This arm carries a quadcopter's front left rotor, 88.2 mm from a vertical hinge, and folds through 117°; 100,000 are needed a year. With heights from the hinge's 10 mm collar and angles anticlockwise from the hinge-to-rotor line, it turns on an 8 mm post, 4.85 mm high and tapering 2° a side, under a 10.5 x 1.2 mm disc, within a 13.7 mm round wall and, when open, under an edge of the body at 7.6 mm, up to 16 mm from the axis; stops stand 5 mm from the axis, parallel to -6.5° when open, and a 3.8 mm wide spring nose of 1.4 mm radius, 10.7 N/mm, presses at 232°, between 0.4 and 4.2 mm up, reaching 5.74 mm from the axis when free. The motor (13 mm base, three M1.6 screws on 4.5 mm radius, 18 mm bell from 2.8 mm above its seat) seats at 6.3 mm and sends three 1 mm wires to the post, while a cover below brings four 1.4 mm screws and a leg, at -24° about the rotor's axis, that rises 3.4 mm into the arm, 7.3 mm wide and out to 11.7 mm from that axis, then slopes down to 2.3 mm at 12.6 mm, and takes 6 N inward at its foot, 35 mm down.

The arm must be light, hide three wires and carry a knock at the foot. I mould it in ABS as a channel open below, 10 mm wide and 10.5 mm deep, with 1.1 mm walls and a bevelled back. Near the hinge it thins to 7 mm, so the side walls grow to 2.2 mm there; the 6 N then bends it at about 6 MPa.

The eye is 13 mm across. Its bore tapers with the post and has 0.15 mm of play, and an 11 mm pocket takes the disc. Two grooves, 117° apart, let the spring's nose in by 0.4 mm. It still presses with 3 N there, which takes up the play.

The pod is 19.4 mm across. Its rim ends 0.4 mm below the turning bell, and the motor's screws come up through a 1.1 mm floor. A sloping shoulder beside the pod houses the top of the leg. Four bosses take the cover's screws.

CAD program (CadQuery, mm):

```python
"""Front left arm, drawn on the hinge's axis with x toward the rotor; the collar's face is at z = 35.88."""

import math
import cadquery as cq

WALL, THIN = 1.1, 1.05
DRAFT, FINE, SHUT = 1, 0.6, 3  # degrees: on walls; on ribs and in bores; on the edges of notches, where steel shuts on steel

SMALL_PILOT, SMALL_BOSS = 1.1, 3.2
ARM_W, ARM_BEVEL, POD_D, POD_RECESS = 10, 1.6, 19.4, 2.4
EYE_D, EYE_H, EYE_POCKET, EYE_POCKET_DEEP = 13, 7, 11, 2.3
POST_D = 8
POST_DRAFT = 2
EYE_PLAY = 0.15
LEAF_W = 3.8
LEAF_T = 0.2
LEAF_EDGE = 0.3
LEAF_R = 1.2
DETENT_DEEP, DETENT_PRESS, DETENT_FLANK = 0.4, 0.3, 35  # 3 N in the groove, 7.5 N and 0.5% of strain out of it
DETENT_LAND = (2.5, 0.25)  # wide and deep at its foot
ROOT_L, ROOT_WALL = 24, 2.2
ARM_MARK = (15, 4, 0.5, 0.15)  # a ring on the arm's back: from the rotor, across, wide, deep


class Arm:
    def __init__(self, hinge, rotor, knee, rise, under, top, pod_top, sole, screws, fold):
        self.hinge = hinge
        self.rotor = rotor
        self.knee = knee  # along and across the line from hinge to rotor
        self.rise = rise  # where the thin root swells to the full beam
        self.under = under
        self.top = top
        self.pod_top = pod_top
        self.sole = sole  # the underside of its cover
        self.screws = screws
        self.fold = fold  # degrees on the left side

    @property
    def length(self):
        return math.dist(self.hinge, self.rotor)

    @property
    def crank(self):
        return math.degrees(math.atan2(self.knee[1], self.knee[0]))

    @property
    def seat(self):
        return self.pod_top - POD_RECESS

    @property
    def shelf(self):
        return self.under + EYE_H - EYE_POCKET_DEEP

    @property
    def detent(self):
        """The way from the hinge to the leaf's nose: opposite the middle of the fold."""
        return self.crank + self.fold / 2 + 180


FRONT = Arm((22, -31.5), (95, -81), (26.5, -3), (16, 28), 36, 46.5, 44.6, 35, (32, 52, 72), 117)
LEG_R = 1.2
LEG_TURN = -24
LEG_TOP = (7.6, 14.4, 10)
LEG_CAP = (43.6, 38)  # the sloping shoulder over the leg: heights at the pod and at the outer face
LEG_SCREW = (5.6, -70)
LEG_FORK_TOP = 39.3
BEARING_D = 4
MOTOR_SCREW = 1.6
MOTOR_CIRCLE = 4.5


def oblong(x, y, w, l):
    return [(x + i * w / 2, y + j * l / 2) for i, j in ((1, -1), (1, 1), (-1, 1), (-1, -1))]


def polar(r, angle, about=(0, 0)):
    return about[0] + r * math.cos(math.radians(angle)), about[1] + r * math.sin(math.radians(angle))


def tan(angle):
    return math.tan(math.radians(angle))


def mitre(a, b):
    """From a corner between two directions to the same corner of a line one to the left."""
    return cq.Vector(-a.y - b.y, a.x + b.x) * (1 / (1 + a.dot(b)))


def band(line, width):
    """The outline of a strip that follows a line of points."""
    points = [cq.Vector(*p) for p in line]
    ways = [(b - a).normalized() for a, b in zip(points, points[1:])]
    mitres = [mitre(a, b) for a, b in zip([ways[0], *ways], [*ways, ways[-1]])]
    edge = lambda s: [(p + m * (s * width / 2)).toTuple()[:2] for p, m in zip(points, mitres)]
    return edge(-1) + edge(1)[::-1]


def outline(corners, level, inset=0, r=0):
    """A closed wire through corners, moved in by inset, at that level; r rounds the corners before the inset."""
    points = [cq.Vector(*c) for c in corners]
    if sum(a.cross(b).z for a, b in zip(points, points[1:] + points[:1])) < 0:
        points = points[::-1]
    moved = [
        p + mitre((p - a).normalized(), (b - p).normalized()) * inset + cq.Vector(0, 0, level)
        for a, p, b in zip(points[-1:] + points[:-1], points, points[1:] + points[:1])
    ]
    wire = cq.Wire.makePolygon(moved, close=True)
    if r:
        face = cq.Face.makeFromWires(wire)
        wire = face.fillet2D(r - inset, face.Vertices()).outerWire()
    return wire


def stack(*wires):
    """A solid that runs straight from each outline to the next."""
    return cq.Workplane(obj=cq.Solid.makeLoft(list(wires), True))


def prism(corners, start, end, draft=FINE, inset=0, r=0):
    """A drafted extrusion from one level to another; it narrows toward the end."""
    return stack(outline(corners, start, inset, r), outline(corners, end, inset + abs(end - start) * tan(draft), r))


def post(at, d, start, end, draft=FINE):
    """A round boss or bore, d across at its start; it narrows toward the end."""
    high = abs(end - start)
    foot, way = cq.Vector(*at, start), cq.Vector(0, 0, math.copysign(1, end - start))
    if draft:
        return cq.Workplane(obj=cq.Solid.makeCone(d / 2, d / 2 - high * tan(draft), high, foot, way))
    return cq.Workplane(obj=cq.Solid.makeCylinder(d / 2, high, foot, way))


def trimmed(body, plane, inset=0):
    """What lies behind the plane, by inset at least."""
    return body.cut(cq.Workplane(plane).workplane(offset=-inset).rect(50, 50).extrude(50))


EYE_WAIST = EYE_D / 2 - EYE_H / 2 * tan(DRAFT)


def beam_line(arm, start=0):
    """The arm's cranked centre line."""
    across = lambda u: arm.knee[1] * (u / arm.knee[0] if u < arm.knee[0] else (arm.length - u) / (arm.length - arm.knee[0]))
    return [(u, across(u)) for u in (start, arm.knee[0], arm.length) if u >= start]


def beam(arm, inset=0):
    """The beam with its bevelled back and thin root, or its room inside."""
    plan, top, eye = band(beam_line(arm), ARM_W - 2 * inset), arm.top - inset, arm.under + EYE_H - inset
    eave = arm.top - ARM_BEVEL - inset / 2
    lean = (eave - arm.under) * tan(DRAFT)
    solid = stack(outline(plan, arm.under), outline(plan, eave, lean), outline(plan, top, lean + top - eave))
    over_root = (
        cq.Workplane("XZ")
        .polyline([(-9, eye), (arm.rise[0], eye), (arm.rise[1], top + 0.01), (arm.rise[1], top + 2), (-9, top + 2)])
        .close()
        .extrude(20, both=True)
    )
    return solid.cut(over_root)


def leg_plan(arm, leg):
    """The leg's outline before its turn about the pod."""
    return oblong(arm.length + (leg[0] + leg[1]) / 2, 0, leg[1] - leg[0], leg[2])


def leg_turned(arm, body):
    return body.rotate((arm.length, 0, 0), (arm.length, 0, 1), LEG_TURN)


def arm_screws(arm):
    """Three along the beam, and one at the root of a front leg."""
    return [beam_line(arm, u)[0] for u in arm.screws] + [polar(*LEG_SCREW, (arm.length, 0))]


def detent_grooves(arm):
    """Two V grooves down the eye, which the leaf's nose finds with the arm open and folded; their mouths are flared to lead it in."""
    apex = EYE_WAIST - DETENT_DEEP - (LEAF_R + LEAF_T) * (1 / math.cos(math.radians(DETENT_FLANK)) - 1)
    vee = lambda deeper, depth: outline([(apex - deeper, 0), *((apex + 1, s * (1 + deeper) / tan(DETENT_FLANK)) for s in (-1, 1))], arm.under + depth)
    groove = stack(vee(DETENT_PRESS + 0.1, 0), vee(0, 0.7), vee(-0.04, LEAF_EDGE + LEAF_W + 0.2))
    return [groove.rotate((0, 0, 0), (0, 0, 1), arm.detent - a) for a in (0, arm.fold)]


def detent_lands(arm):
    """A shallow tapered land round each groove of a front eye; the mould's halves shut on its leaning edges."""
    wide, deep = DETENT_LAND
    land = trimmed(
        prism(oblong(EYE_D / 2, 0, 2, wide), arm.under, arm.under + LEAF_EDGE + LEAF_W + 0.2, SHUT),
        cq.Plane((EYE_D / 2 - deep, 0, arm.under), (0, 1, 0), (-1, 0, tan(FINE))),
    )
    return [land.rotate((0, 0, 0), (0, 0, 1), arm.detent - a) for a in (0, arm.fold)]


def leg_cap(arm, inset=0):
    """The sloping shoulder over a front leg, or its room."""
    leg = (POD_D / 2 - WALL, *LEG_TOP[1:]) if inset else LEG_TOP
    cap = prism(leg_plan(arm, leg), arm.under, LEG_CAP[0] - inset, 3, inset, 0 if inset else LEG_R)
    slope = cq.Plane((arm.length + POD_D / 2, 0, LEG_CAP[0]), (0, 1, 0), (LEG_CAP[0] - LEG_CAP[1], 0, LEG_TOP[1] - POD_D / 2))
    return leg_turned(arm, trimmed(cap, slope, inset))


def fork_way(arm):
    """Through the pod's wall, for the fork that carries a front leg."""
    return leg_turned(arm, prism(leg_plan(arm, (POD_D / 2 - 3, POD_D / 2 + 1, LEG_TOP[2] - 2 * WALL)), arm.under, LEG_FORK_TOP + 0.3, 3))


def wire_way(arm):
    """Through the wall of the eye, from the channel to the retainer."""
    near, far = EYE_POCKET / 2 - 0.5, EYE_D / 2 + 2.6
    return (
        cq.Workplane("XY", origin=(0, 0, arm.shelf))
        .moveTo((near + far) / 2, 0)
        .rect(far - near, 3.4)
        .extrude(EYE_POCKET_DEEP)
        .rotate((0, 0, 0), (0, 0, 1), arm.crank)
    )


def cover_seat(arm):
    """Where the heads of the cover's screws bear."""
    return arm.sole + 1.3


def build_arm(arm):
    pod, eye_top, floor = (arm.length, 0), arm.under + EYE_H, arm.seat - WALL
    mark, mark_d, mark_w, mark_deep = ARM_MARK
    body = (
        beam(arm)
        .union(post((0, 0), EYE_D, arm.under, eye_top, DRAFT))
        .union(post(pod, POD_D, arm.under, arm.pod_top, DRAFT))
        .union(leg_cap(arm))
        .cut(leg_cap(arm, WALL))
        .cut(fork_way(arm))
    )

    # the wire channel, the pod's room and the motor's seat
    cheeks = prism(oblong(ROOT_L / 2 + 1, 0, ROOT_L - 2, 3 * ARM_W), arm.under, arm.top, -DRAFT).cut(
        prism(band(beam_line(arm), ARM_W - 2 * ROOT_WALL), arm.under, arm.top, DRAFT)
    )
    channel = (
        beam(arm, WALL)
        .cut(cheeks)
        .cut(post((0, 0), EYE_D + 0.4, arm.under, arm.top, -DRAFT))
        .cut(post(pod, POD_D + 5.6, floor, arm.top, -DRAFT))
    )
    seat = cq.Workplane("XY", origin=(arm.length, 0, floor))
    body = (
        body.cut(channel)
        .cut(post(pod, POD_D - 2 * WALL, arm.under, floor, DRAFT))
        .cut(post(pod, POD_D - 2.6, arm.seat, arm.pod_top, 0))
        .cut(post(pod, POD_D, arm.pod_top, arm.top, -40))
        .cut(seat.polarArray(MOTOR_CIRCLE, 0, 360, 3).circle(MOTOR_SCREW / 2 + 0.1).extrude(WALL))
        .cut(post(pod, BEARING_D, floor, arm.seat, 0))
        .cut(cq.Workplane("XY", origin=(arm.length - 7, 0, floor)).rect(2.2, 4).extrude(WALL).edges("|Z").fillet(0.8))
    )

    # the eye: bore, the retainer's pocket, two detent grooves and the wires' way
    body = body.cut(post((0, 0), POST_D + EYE_PLAY, arm.under, arm.shelf, POST_DRAFT)).cut(post((0, 0), EYE_POCKET, arm.shelf, eye_top, 0))
    for notch in [*detent_grooves(arm), *detent_lands(arm), wire_way(arm)]:
        body = body.cut(notch)

    # the ring on its back
    ring = beam_line(arm, arm.length - mark)[0]
    body = body.cut(
        post(ring, mark_d, arm.top, arm.top - mark_deep, 30).cut(post(ring, mark_d - 2 * mark_w, arm.top, arm.top - mark_deep, -30))
    )

    # bosses for the cover's screws
    foot = cover_seat(arm) + THIN
    for p in arm_screws(arm):
        roof = arm.top if math.dist(p, pod) > POD_D / 2 else arm.seat
        body = body.union(post(p, SMALL_BOSS, foot, roof - WALL / 2, -FINE))
    pilots = cq.Workplane("XY", origin=(0, 0, foot)).pushPoints(arm_screws(arm)).circle(SMALL_PILOT / 2).extrude(4.8 - THIN)
    return body.cut(pilots)


result = build_arm(FRONT)
```
